This is the body of a thumb-operated laboratory pipette. Fingers wrap it, and it should rest on the index finger when the grip relaxes. Datum: main axis and foot, z up, ejector at +x, index finger at -x.

- Frame: a cup 27.1 mm across enters from below to z = 16.6. Its two 7.8 mm tabs at ±y catch at z = 13.45.
- Counter, z = 21 to 46: rings 17.3 across, pinions reaching x = 15.2, a keyed cap 27.3 x 18.3.
- Window pane: 7.3 x 21.3, facing -y, centred at z = 33.3.
- Non-turning nut: x = -8.3 to 9.15, y = ±8.65. Its top rests at z = 81.5 and it travels 19.4 down.
- Sprung sleeve: 16.4 across, bottoms at z = 83.5 under 35 N. A 7.8 spigot passes through.
- Adjusting nut: M18 x 1, z = 101 to 107.
- Ejector button: x = 12.5 to 23, y = ±8.15, 6 mm travel. Its spring stands at x = 15.2, z = 48. Its blade, x = 18.3 to 20.5 and y = ±4.6, runs down through a guide in the body, and its hooks catch under that at z = 9. Below, in the foot, the blade carries the lug of the tip ejector's sleeve, which at rest reaches x = 21.8, y = ±7.7 and z = 6.5.
- 15 to 40 °C, ethanol wipes; 20,000 a year.

One piece has to line up everything on the axis, and at 20,000 a year a complex mould pays. I choose ABS: it is light, and a window can be bonded to it.

The rooms get smaller from the foot upward, with 0.6° of draft, so one long core forms them all up to the partition. That is 2 mm thick with an 8.6 mm hole for the spigot, and it stops the nut from below and the sleeve from above. The nut's bore is D-shaped, so the nut can't turn. Cores from the top form the threaded bore and the ejector channel, where a peg locates the spring.

Two side slides shape the outside, the window opening and the 8.2 mm slots for the tabs. The back carries sixteen ribs at 4.25 mm pitch, and the front a raised grip with two finger dents. A hook over the index finger reaches about 32 mm forward of the axis. It is cored from above to avoid a thick lump, with a recess for a cover.

CAD program (CadQuery, mm):

```python
"""Handle."""

import math
import cadquery as cq

DRAFT = 0.6
PLAY = 0.2                      # running room between mouldings
HANDLE_ROWS = [
    (-14.5, 0, 23.7, 0, 12, 2.3, 3), (-14.6, 6, 25.2, 6, 12.1, 2.3, 3), (-14.7, 17, 27, 17, 12.4, 2.3, 3),
    (-15.1, 33, 27.7, 33, 12.6, 2.3, 3), (-14.3, 48, 27.2, 48, 12.3, 2.3, 3), (-12.8, 62, 26, 62, 12, 2.3, 3),
    (-11.4, 76, 25.9, 76, 11.8, 2.3, 3), (-11.5, 87, 25.8, 88, 11.6, 2.2, 3), (-12.9, 95, 24, 100, 11.5, 2.1, 3),
    (-14.4, 98.8, 14, 106.4, 11.3, 2.1, 3.4), (-16, 101, 2, 108.6, 10.8, 2.4, 4), (-18.2, 102.6, -9, 109.8, 9, 3.2, 4),
    (-21.5, 103.2, -18, 110.3, 7.5, 4, 4), (-25.5, 102.3, -25.5, 108.3, 6.9, 4, 4), (-29, 100.5, -30.2, 105, 6.6, 4, 4),
    (-30.6, 99.7, -32.2, 102.8, 6.4, 4, 4), (-31.4, 100.2, -32, 101.3, 5.2, 3, 3)]
WIDEST = 0.44                   # share of a section's length from its front to its widest line
GRIP_RISE = 0.4                 # the front grip stands proud of the sides
GRIP_EDGE = [(-16, 36), (-9.5, 37.5), (-6.5, 43), (-4.5, 60), (-3, 75), (0.5, 88), (0, 97), (-3.5, 102.5), (-6.5, 107), (-7, 113)]
DENTS, DENT_R = [(-13.1, 53), (-11, 73)], 16            # floor x, z
BUMPS, BUMP_Z, BUMP_X = 4, 20.8, -15.6
RIBS, RIB_Z, RIB_PITCH, RIB_R, RIB_BEND, RIB_END_X = 16, 19.4, 4.25, 1.7, 10.8, 17
RIB_BED, RIB_BED_R, RIB_RISE = [(25.2, 17), (26, 36), (24.7, 62), (24.4, 89)], 13, 1.5      # the bed's back x, z
BOSS_R, BOSS_Z, BOSS_BORE_R = 15.5, 17.3, 13.6
SLOT_W, SLOT_Z0, SLOT_Z1 = 8.2, 13.4, 16.6
SHOULDER_Z, BARREL_X = 87.5, 12
WINDOW_W, WINDOW_H, WINDOW_Z, PANE_T = 7.4, 21.4, 33.3, 0.8
COUNTER_R, COUNTER_FRONT, BAY_X, BAY_HALF, COUNTER_TOP_Z = 10.2, -12.4, 16.2, 9.7, 46
GUIDE_FRONT, GUIDE_BACK, GUIDE_HALF = -8.8, 9.3, 8.8
PARTITION_Z0, PARTITION_Z1, PARTITION_BORE = 81.5, 83.5, 8.6
CAL_D = 18
CAL_Z = 97.5
CAL_SPIGOT = 4.5
CAL_TRAVEL = 1
CAL_BORE_R = 8.45
CAL_THREAD_Z = CAL_Z + CAL_SPIGOT - CAL_TRAVEL
CHANNEL_BACK, CHANNEL_HALF, CHANNEL_FLOOR_Z, BLADE_GUIDE_Z, BLADE_GUIDE_T = 23.3, 8.4, 48, 9, 2
COVER_PLAN = [(-10.1, 7.2), (-28.5, 4.6), (-28.5, -4.6), (-10.1, -7.2)]
COVER_SEAT = [(-9, 108), (-19, 108.3), (-30, 104)]
PEG_X, PEG_Y, PEG_D, PEG_Z = -12, 2.2, 2.4, 99.5
BLADE_X0 = 18.3
BLADE_X1 = 20.5
BLADE_HALF = 4.6
EJECTOR_SPRING_X = 15.2
SLOPE = math.tan(math.radians(DRAFT))
WINDOW_PLACE = cq.Plane(origin=(0, -COUNTER_R, WINDOW_Z), xDir=(1, 0, 0), normal=(0, -1, SLOPE))


def turned(*points):
    """A solid of revolution about z from (radius, height) points."""
    return cq.Workplane("XZ").polyline(points).close().revolve(360, (0, 0, 0), (0, 1, 0))


def d_shape(front, back, half, front_r, back_r):
    """A plan from x = front to back with its own corner radius at each end."""
    plan = cq.Sketch().push([((front + back) / 2, 0)]).rect(back - front, 2 * half).reset()
    for end, radius in (("<X", front_r), (">X", back_r)):
        if radius:
            plan = plan.vertices(end).fillet(radius).reset()
    return plan


def drafted(plan, z0, z1, taper=DRAFT):
    """The plan at z0, narrowing toward z1."""
    plane = cq.Plane(origin=(0, 0, z0), xDir=(1, 0, 0), normal=(0, 0, z1 - z0))
    return cq.Workplane(plane).placeSketch(plan).extrude(abs(z1 - z0), taper=taper)


def across(curve, *corners):
    """A side profile, one spline closed by straight lines, drawn right through the handle."""
    return (
        cq.Workplane("XZ")
        .spline(curve)
        .polyline(corners, includeCurrent=True)
        .close()
        .extrude(20, both=True)
    )


def handle_section(x0, z0, x1, z1, half, front_n, back_n, grow):
    """A rounded outline from the front point to the back one; both sides lean 1.5 degrees away from the parting line."""
    front, span = cq.Vector(x0, 0, z0), cq.Vector(x1 - x0, 0, z1 - z0)
    middle, along, edges = front + span * WIDEST, span.normalized(), []
    for side in (1, -1):
        out, points = cq.Vector(0, (half + grow) * side, 0), []
        for k in range(13):
            u, v = side * math.cos(k * math.pi / 12), math.sin(k * math.pi / 12)
            share, n = (1 - WIDEST, back_n) if u > 0 else (WIDEST, front_n)
            reach = (abs(u) ** n + abs(v) ** n) ** (-1 / n)
            points.append(middle + (along * (u * (share * span.Length + grow)) + out * v) * reach)
        ends = [(out * way - along * (side * 0.026 * out.Length)) * (math.pi / 12) for way in (1, -1)]
        edges.append(cq.Edge.makeSpline(points, tangents=ends, parameters=list(range(13)), scale=False))
    return cq.Wire.assembleEdges(edges)


def handle_form(grow=0.0):
    """The smooth body of grip and hook, faired between its rows."""
    rows = [HANDLE_ROWS[0]]
    for three in zip(HANDLE_ROWS, HANDLE_ROWS[1:], HANDLE_ROWS[2:]):
        rows += [[(a + b) / 2 for a, b, c in zip(*three)], [(a + 6 * b + c) / 8 for a, b, c in zip(*three)]]
    rows = [*rows, HANDLE_ROWS[-1]] if grow else rows[:-4]  # the plain body ends within the raised grip
    return cq.Workplane(obj=cq.Solid.makeLoft([handle_section(*row, grow) for row in rows]))


def ejector_step():
    """What is cut from the handle's top for the ejector button."""
    plan = (
        cq.Sketch()
        .polygon([(-12, -18), (BARREL_X, -10), (BARREL_X, 10), (-12, 18), (-12, -18)])
        .vertices(">X")
        .fillet(9)
        .reset()
    )
    barrel = (
        cq.Workplane("XY", origin=(0, 0, SHOULDER_Z))
        .placeSketch(plan)
        .extrude(22, taper=1)
        .faces(">Z")
        .edges("not <X")
        .fillet(6)
    )
    return (
        cq.Workplane("XY", origin=(-2, 0, SHOULDER_Z))
        .box(32, 30, 30, centered=(False, True, False))
        .cut(barrel)
    )


def rib_bed():
    """What is cut from the handle's back to let the ribs in."""
    bed = cq.Solid.makeLoft(
        [cq.Wire.makeCircle(RIB_BED_R, cq.Vector(x - RIB_BED_R, 0, z), cq.Vector(0, 0, 1)) for x, z in RIB_BED],
        True,
    )
    return (
        cq.Workplane("XY", origin=(RIB_END_X - 2, 0, RIB_BED[0][1]))
        .box(20, 30, RIB_BED[-1][1] - RIB_BED[0][1], centered=(False, True, False))
        .cut(bed)
    )


def rib(z):
    """A round rib, bent about the handle's back."""
    (x0, z0), (x1, z1) = next(pair for pair in zip(RIB_BED, RIB_BED[1:]) if pair[1][1] > z)
    centre = x0 + (x1 - x0) * (z - z0) / (z1 - z0) + RIB_RISE - RIB_R - RIB_BEND
    wrap = math.degrees(math.acos((RIB_END_X - centre) / RIB_BEND))
    return (
        cq.Workplane("XZ")
        .moveTo(RIB_BEND, 0)
        .circle(RIB_R)
        .revolve(2 * wrap, (0, 0, 0), (0, 1, 0))
        .faces("%PLANE")
        .edges()
        .fillet(RIB_R - 0.3)
        .rotate((0, 0, 0), (0, 0, 1), -wrap)
        .translate((centre, 0, z))
    )


def handle_outside():
    boss = (
        turned((0, 0), (BOSS_R, 0), (BOSS_R, BOSS_Z), (BOSS_R - 5, BOSS_Z + 4), (0, BOSS_Z + 4))
        .edges("%CIRCLE")
        .filter(lambda e: e.radius() > BOSS_R - 0.1)
        .fillet(0.7)
    )
    grip = handle_form(GRIP_RISE).intersect(across(GRIP_EDGE, (-40, 113), (-40, 36)))
    dents = cq.Workplane().newObject(
        [cq.Solid.makeTorus(40 + DENT_R, DENT_R, cq.Vector(x + 40, 0, z)) for x, z in DENTS])
    bumps = cq.Workplane().newObject(
        [cq.Solid.makeTorus(7, 2, cq.Vector(BUMP_X + 9, 0, BUMP_Z + k * RIB_PITCH)) for k in range(BUMPS)])
    ribs = cq.Workplane().newObject([rib(RIB_Z + k * RIB_PITCH).val() for k in range(RIBS)])
    return (
        handle_form()
        .union(grip)
        .cut(ejector_step())
        .union(boss)
        .cut(dents)
        .union(bumps)
        .cut(rib_bed())
        .union(ribs)
    )


def handle_openings():
    """The window with its bevelled frame, and a slot on each side for the frame's tabs."""
    outlines = [
        cq.Workplane(WINDOW_PLACE).workplane(offset=y).rect(w, h).val()
        for y, w, h in ((-PANE_T, WINDOW_W - 1.6, WINDOW_H), (PANE_T, WINDOW_W, WINDOW_H),
                        (PANE_T + 0.4, WINDOW_W, WINDOW_H), (2.6, WINDOW_W + 4.6, WINDOW_H + 5))
    ]
    slot = cq.Workplane("XY", origin=(0, 0, (SLOT_Z0 + SLOT_Z1) / 2)).box(SLOT_W, 2 * BOSS_R + 2, SLOT_Z1 - SLOT_Z0)
    return slot.union(cq.Solid.makeLoft(outlines, True))


def bay_plan():
    """The pinions' bay, which also keys frame and counter cap."""
    return d_shape(0, BAY_X, BAY_HALF, 2, 4)


def handle_lower_room():
    """Foot, counter room and the D-shaped guide of the volume nut."""
    wide = COUNTER_R + WINDOW_Z * SLOPE
    gain = (PARTITION_Z0 - COUNTER_TOP_Z) * SLOPE
    room = (
        turned((0, 0), (BOSS_BORE_R, 0), (BOSS_BORE_R - SLOT_Z1 * SLOPE, SLOT_Z1), (0, SLOT_Z1))
        .union(drafted(d_shape(0, 22.2, 8.2, 2, 6), 0, BLADE_GUIDE_Z))
        .union(drafted(d_shape(COUNTER_FRONT, 12, wide, 10, 9), 0, COUNTER_TOP_Z))
        .union(drafted(bay_plan(), 0, COUNTER_TOP_Z))
        .union(drafted(d_shape(GUIDE_FRONT - gain, GUIDE_BACK + gain, GUIDE_HALF + gain, 8.9, 2), COUNTER_TOP_Z, PARTITION_Z0))
    )
    # thins the front wall
    room = room.union(cq.Solid.makeCone(
        8.3, 5.5, PARTITION_Z0 - COUNTER_TOP_Z - 1, cq.Vector(GUIDE_FRONT + 6.3, 0, COUNTER_TOP_Z)))
    for side in (1, -1):  # cores the corners
        room = room.union(cq.Solid.makeCone(
            1.25, 1.1, 11, cq.Vector(GUIDE_BACK - 1.5, side * (GUIDE_HALF - 1.5), PARTITION_Z0)))
    return room


def cover_room():
    """The recess of the hook cover."""
    return (
        cq.Workplane("XY", origin=(0, 0, PEG_Z))
        .polyline(COVER_PLAN)
        .close()
        .extrude(12)
        .edges("|Z")
        .fillet(1.5)
        .intersect(across(COVER_SEAT, (-30, 114), (-9, 114)))
    )


def handle_upper_rooms():
    """Blow-out bore, ejector channel and the cored hook."""
    guide_top = BLADE_GUIDE_Z + BLADE_GUIDE_T
    channel = (
        drafted(d_shape(BARREL_X, CHANNEL_BACK, CHANNEL_HALF, 0, 7.5), SHOULDER_Z, guide_top)
        .cut(drafted(d_shape(0, BLADE_X0 - PLAY, 12, 0, 0), guide_top, CHANNEL_FLOOR_Z))
        .union(drafted(d_shape(BLADE_X0 - PLAY, BLADE_X1 + PLAY, BLADE_HALF + PLAY, 0, 0), BLADE_GUIDE_Z, guide_top, 0))
        # a peg finds and holds the spring's foot
        .cut(cq.Solid.makeCone(1.65, 0.7, 6, cq.Vector(EJECTOR_SPRING_X, 0, CHANNEL_FLOOR_Z)))
    )
    pegs = (
        cq.Workplane("XY", origin=(0, 0, PEG_Z - 1.2))
        .pushPoints([(PEG_X, PEG_Y), (PEG_X, -PEG_Y)])
        .circle(PEG_D / 2)
        .extrude(6)
    )
    hook = (
        cq.Workplane("XY", origin=(0, 0, 110))
        .polyline(COVER_PLAN)
        .close()
        .offset2D(-1.5)
        .offset2D(1.5 - 0.4)  # 0.4 inside the cover's rounded plan
        .extrude(-10, taper=DRAFT)
        .intersect(across([(-10, 102), (-14, 103.3), (-20, 105), (-29, 102.7)], (-29, 111), (-10, 111)))
        .union(pegs)
        .union(cover_room())
    )
    bore = turned((0, PARTITION_Z0), (PARTITION_BORE / 2, PARTITION_Z0), (PARTITION_BORE / 2, PARTITION_Z1), (CAL_BORE_R - 0.2, PARTITION_Z1),
                  (CAL_BORE_R, CAL_THREAD_Z), (CAL_D / 2, CAL_THREAD_Z), (CAL_D / 2, 114), (0, 114))
    return channel, hook, bore


def make_handle():
    handle = handle_outside()
    for room in (handle_lower_room(), *handle_upper_rooms(), handle_openings()):
        handle = handle.cut(room)
    return handle


result = make_handle()
```
